A laser scanner looks out of a slot round the front of a robot's base. This part closes the slot from below. Heights count from the deck under it, other distances from the robot's vertical axis.

- Scanner: 76 across, centred 172 ahead, with its beam at height 32.
- The front cover's upper edge is at height 21, and its inner face there has a radius of about 239.
- The slot's ceiling is at height 45.
- Two posts, 12 across, stand 132 either side and 5 ahead.
- Cable openings in the deck begin 75 behind the axis and must not be seen.
- The deck takes M4 screws from above.
- Stray reflections would show the scanner false obstacles.
- Drinks and dust get in.
- One per robot, 2,000 a year.

The beam must not graze the floor, and nobody should see into the base. I set the surface level with the cover's edge at height 21, which is 11 under the beam. From just ahead of the axis it curves up to about 21 degrees, and it ends 68 back, just under the ceiling. That closes the slot ahead of the cables.

It is moulded in matt black ABS, so that it scatters little of the laser's light. The sheet is 2.5 thick, or 2.3 on the slope, and stops 0.6 short of the cover's wall.

The deck lies 21 below, so four screw wells reach down to it. Their floors are 3 thick and sit on the deck, so the screws clamp solid plastic and their heads stay out of the beam. The wells taper and have rounded corners for the mould.

Round holes leave 1.8 all round the scanner and the two posts. All of them open upward, so the mould needs no slides. Without rims, a drink spilt on the level floor would run through them into the base. So each hole has a rim 1.5 thick that stands 3 above the level floor, which is still 8 under the beam. The drink runs off over the cover's edge and through the gap at its wall, clear of the deck. The gate is on the hidden rear edge.

The part in CadQuery (millimetres):

```python
"""Slot floor. Matt black, so that the lidar's light doesn't scatter. z counts from the ground; the deck's top is at 308."""

import math
import cadquery as cq

WALL = 3  # the large moulded covers
SEAM = 0.6  # between fixed covers
DRAFT = 1
COVE, FLOOR_COVE = WALL / 2, 1  # inside radii: between walls, and round the floors of wells
SIDES = (1, -1)  # the robot faces -y, so its left is +x
BASE_R = 250
SKIRT_Z = 70  # lower edge
SHOULDER_R, SHOULDER_Z = 246, 285
NECK_R = 238.5
SLOT_Z0, SLOT_Z1 = 329, 352  # lidar slot
RAMP_Y0, RAMP_Y1 = 10, 70  # the slot fades out toward the rear
BASE_DECK_Z = 304
BASE_DECK_T = 4
BASE_TOP = BASE_DECK_Z + BASE_DECK_T
LIDAR_Y = -172
LIDAR_D = 76
SLOT_POSTS, SLOT_POST_D = [(s * 132, -5) for s in SIDES], 12
FLOOR_WELLS, FLOOR_T = [(s * x, y) for x, y in ((105, -125), (165, -35)) for s in SIDES], 2.5


def tan(a):
    return math.tan(math.radians(a))


def rod(d, a, b):
    """A round boss from level a to b, d across at a and wider toward b by the draft."""
    h = abs(b - a)
    return cq.Workplane(
        obj=cq.Solid.makeCone(d / 2, d / 2 + h * tan(DRAFT), h, cq.Vector(0, 0, a), cq.Vector(0, 0, b - a))
    )


def spread(body, points):
    return cq.Workplane("XY").pushPoints(points).eachpoint(lambda loc: body.val().moved(loc))


def bell(inset=0):
    """The base, solid."""
    return (
        cq.Workplane("YZ")
        .moveTo(0, SKIRT_Z)
        .lineTo(BASE_R - inset, SKIRT_Z)
        .lineTo(SHOULDER_R - inset, SHOULDER_Z)
        .tangentArcPoint((NECK_R - inset, SLOT_Z1 - SEAM), relative=False)
        .lineTo(0, SLOT_Z1 - SEAM)
        .close()
        .revolve(360, (0, 0), (0, 1))
    )


def lidar_slot(drop=0):
    top = 3 * SLOT_Z1 - 2 * SLOT_Z0
    return (
        cq.Workplane("YZ", origin=(-300, 0, -drop))
        .polyline([(-300, SLOT_Z0), (RAMP_Y0, SLOT_Z0), (3 * RAMP_Y1 - 2 * RAMP_Y0, top), (-300, top)])
        .close()
        .extrude(600)
        .edges("|X")
        .edges(cq.selectors.NearestToPointSelector((0, RAMP_Y0, SLOT_Z0 - drop)))
        .fillet(100)
    )


def wells(points, seat, mouth, grow=0, d=10):
    """Sunk screw seats whose floors bear on the level seat; grow adds their wall."""
    sunk = rod(d + 1.6 * grow, seat + WALL - grow, mouth).edges("<Z").fillet(FLOOR_COVE + grow / 2)
    return spread(sunk, points)


FLOOR_END = RAMP_Y1 - 2
HOLE_RIM_T, HOLE_RIM_Z = 1.5, SLOT_Z0 + 3  # thickness and top of the rims that keep a spilt drink out of the base

floor = (
    cq.Workplane("XY", origin=(0, -BASE_R, BASE_TOP))
    .box(2 * BASE_R, BASE_R + FLOOR_END, SLOT_Z1 - BASE_TOP, centered=(True, False, False))
    .intersect(lidar_slot(FLOOR_T))
    .cut(lidar_slot())
    .intersect(bell(WALL + SEAM))
    .union(wells(FLOOR_WELLS, BASE_TOP, SLOT_Z0 - 1, WALL))
)
# where the wells meet the underside
floor = (
    floor.edges("%CIRCLE")
    .filter(lambda e: e.radius() < 10 and abs(e.Center().z - (SLOT_Z0 - FLOOR_T)) < 0.01)
    .fillet(COVE)
)
floor = floor.cut(wells(FLOOR_WELLS, BASE_TOP, SLOT_Z1)).cut(
    cq.Workplane("XY", origin=(0, 0, BASE_TOP))
    .pushPoints(FLOOR_WELLS)
    .circle(4.5 / 2)
    .extrude(SLOT_Z1 - BASE_TOP)
)
for d, points in ((LIDAR_D + 3, [(0, LIDAR_Y)]), (SLOT_POST_D + 3, SLOT_POSTS)):
    rim_d = d + 2 * (HOLE_RIM_Z - BASE_TOP) * tan(DRAFT) + 2 * HOLE_RIM_T  # at its top; it widens downward for the mould
    floor = floor.union(spread(rod(rim_d, HOLE_RIM_Z, SLOT_Z0 - 1), points))
    floor = floor.cut(spread(rod(d, BASE_TOP, SLOT_Z1), points))

result = floor
```
